This housing carries the two bearings of a small robot's wheel, which presses up with as much as 70 N, 31.5 mm outside the body. Heights count outward along the axle from the outside of a 3 mm plastic wall with a 24.6 mm hole: a 10 x 15 x 4 mm bearing has its inward face at -3.6 mm, a 12 x 18 x 4 mm one at 4 mm, and a 2 mm sheet bracket with a 9 H7 hole lies at -6 mm, with M3 screws through wall and bracket at (±17.5, 9) and at one or both of (±6.5, 22) from the axle. Inside the wall, the body's floor lies 13 mm below the axle. The gearmotor behind must float freely, with its face at -8 mm, its 6.96 mm boss up to -5.5 mm and two 7 mm screw heads, 8.5 mm either side, up to -4 mm, and a key must reach the wheel's set screw from below at 2.1 mm; 150 a year, indoors.

Both bearings must share one line, so I bore their seats from the same side in one set-up. That settles milling, from 6061-T6, which holds a press fit that printed plastic would lose.

The load gives 70 x 33.1 / 7.6 = 305 N on the outer bearing and 235 N on the inner. A 24 mm boss leaves 3 mm round the larger one. The seats are 0.01 mm tight. Between them the bore is 16.6 mm: wide enough to pass the small bearing, narrow enough to stop the large one's outer ring.

A 3 mm plate fills the space between wall and bracket, and the screws clamp it there. A spigot of 8.97 mm centres the bracket.

Nothing may touch the motor. Its boss gets a 7.4 mm bore, 0.22 mm clear all round, and the screw heads get pockets of 7.8 mm. The key passes through a 3.2 mm hole between the bearings.

The model, in build123d:

```python
"""Bearing housing. Heights (z) count outward along the axle from the outside of the wall, and y points up. Its plate is clamped between wall and bracket, and nothing of it touches the gearmotor"""

from build123d import *

WALL = 3
M3_WIDE = 3.6  # where a printed hole pattern meets a bent, cut or printed one
SET_SCREW_Z = 2.1
KEY_HOLE = 3.2
KEY_TURN = -90
BEARINGS = {6700: (10, 15, -3.6), 6701: (12, 18, 4)}  # bore, outside, height of the inward face
BEARING_W = 4
SEAT_PRESS = 0.01
SEAT_LEAD = 0.3
NECK_START = BEARINGS[6701][2] + BEARING_W
HOUSING_D = 24
HOUSING_T = 3
HOUSING_CHAMFER = 1.5
HOUSING_CORNER = 4
HOUSING_EDGE = [(10, -12.5), (22.5, 4), (22.5, 14), (10, 27)]
HOUSING_BACK = -WALL - HOUSING_T
SHOULDER_D, RELIEF_D, RELIEF_L = 16.6, 13.5, 0.6  # both touch an outer ring only
SPIGOT_D, SPIGOT_PLAY, SPIGOT_L, SPIGOT_LEAD = 9, 0.03, 1.8, 0.2  # centres the bracket
BOSS_CLEAR, HEAD_POCKET_D, HEAD_POCKET_L = 7.4, 7.8, 2.5  # room round the gearbox's boss and the screws' heads
MOTOR_SCREW_R = 8.5
WALL_NUTS = [(-17.5, 9), (17.5, 9), (-6.5, 22), (6.5, 22)]
UP, DOWN = (Align.CENTER, Align.CENTER, Align.MIN), (Align.CENTER, Align.CENTER, Align.MAX)
FLIP = Rot(180, 0, 0)


def housing_plate():
    with BuildSketch() as plate:
        Polygon(*HOUSING_EDGE, *[(-x, y) for x, y in reversed(HOUSING_EDGE)], align=None)
        fillet(plate.vertices(), HOUSING_CORNER)
    return plate.sketch


(_, inner_d, inner_z), (_, outer_d, outer_z) = BEARINGS.values()
with BuildPart() as housing:
    extrude(Plane.XY.offset(HOUSING_BACK) * housing_plate(), amount=HOUSING_T)
    with Locations((0, 0, HOUSING_BACK)):
        Cylinder(HOUSING_D / 2, NECK_START - HOUSING_BACK, align=UP)
        Cylinder((SPIGOT_D - SPIGOT_PLAY) / 2, SPIGOT_L, align=DOWN)
    chamfer(housing.edges().group_by(Axis.Z)[-1], HOUSING_CHAMFER)
    chamfer(housing.edges().group_by(Axis.Z)[0], SPIGOT_LEAD)
    with Locations((0, 0, NECK_START)):  # the seats are N7
        CounterSinkHole((outer_d - SEAT_PRESS) / 2, outer_d / 2 + SEAT_LEAD, BEARING_W, counter_sink_angle=90)
    with Locations((0, 0, outer_z)):
        Cylinder(SHOULDER_D / 2, outer_z - inner_z - BEARING_W, align=DOWN, mode=Mode.SUBTRACT)
    with Locations((0, 0, inner_z + BEARING_W)):
        Cone((inner_d - SEAT_PRESS) / 2, (inner_d - SEAT_PRESS) / 2 + SEAT_LEAD, SEAT_LEAD, align=DOWN, mode=Mode.SUBTRACT)
        Cylinder((inner_d - SEAT_PRESS) / 2, BEARING_W, align=DOWN, mode=Mode.SUBTRACT)
        Cylinder(RELIEF_D / 2, BEARING_W + RELIEF_L, align=DOWN, mode=Mode.SUBTRACT)
    with Locations(Pos(0, 0, HOUSING_BACK - SPIGOT_L) * FLIP):  # the gearbox's boss floats in this bore
        CounterSinkHole(BOSS_CLEAR / 2, BOSS_CLEAR / 2 + SEAT_LEAD, counter_sink_angle=90)
    with Locations((0, 0, HOUSING_BACK)), GridLocations(2 * MOTOR_SCREW_R, 0, 2, 1):  # for the motor screws' heads
        Cylinder(HEAD_POCKET_D / 2, HEAD_POCKET_L, align=UP, mode=Mode.SUBTRACT)
    with Locations(*WALL_NUTS):
        Hole(M3_WIDE / 2)
    with Locations(Rot(0, 0, KEY_TURN) * Pos(0, 0, SET_SCREW_Z) * Rot(0, 90, 0)):
        Cylinder(KEY_HOLE / 2, HOUSING_D, align=UP, mode=Mode.SUBTRACT)

result = housing.part
```
